After a lithium cell has been filled and first charged, its filling hole must be closed so that a metal cap can be welded over a dry seat. We need the closure that goes in before the cap, 2,000,000 a year.

- Hole: 3.2 mm across and 2.6 mm long, with a flat seat 8 mm across at its upper end.
- Cap: it rests on the seat and has a hollow 5.2 mm across and 0.8 mm deep above the hole. The closure must fit in that hollow without lifting the cap.
- Below the hole there is free room 9 mm across and 10 mm deep.
- It is pushed in from above by machine and must not fall through.
- It touches carbonate electrolyte with LiPF6 for ten years.
- In abuse, gas below it can reach 0.8 MPa.

The closure has to seal as soon as it is pushed in, so I make it a rubber plug that is larger than its hole. EPDM stands up to carbonate electrolyte, and compression moulding suits so small a solid piece.

The shank is 3.9 mm across in a 3.2 mm hole, a squeeze of 0.7 / 3.9 = 18%. It stays at full size for 3 mm, so it seals along all 2.6 mm of the hole. Below that, a 1.5 mm taper narrows to 2.8 mm, which enters the hole with 0.2 mm to spare on each side.

A head 4.8 mm across stops the plug on the seat. It is 0.7 mm high, which leaves 0.1 mm under the cap's hollow and 0.2 mm round its side, so the cap still sits down for its weld. At 0.8 MPa the gas lifts the plug with 0.8 x 8 mm2 = 6.4 N; the cap then holds it in. The mould parts under the head, off the shank that seals.

CAD program (OpenSCAD, mm):

```openscad
// Fill plug.

$fn = 96;

PLAY = 0.1; // a side, round moulded pieces
FILL_D = 3.2;
PLUG_D = 3.9;
PLUG_L = 4.5;
PLUG_LEAD = 1.5;
PLUG_HEAD_D = 4.8;
PLUG_HEAD_H = 0.7;

module plug() {
    rotate_extrude()
        polygon([
            [0, -PLUG_L],
            [FILL_D / 2 - 2 * PLAY, -PLUG_L],
            [PLUG_D / 2, PLUG_LEAD - PLUG_L],
            [PLUG_D / 2, 0],
            [PLUG_HEAD_D / 2, 0],
            [PLUG_HEAD_D / 2, PLUG_HEAD_H],
            [0, PLUG_HEAD_H]
        ]);
}

plug();
```
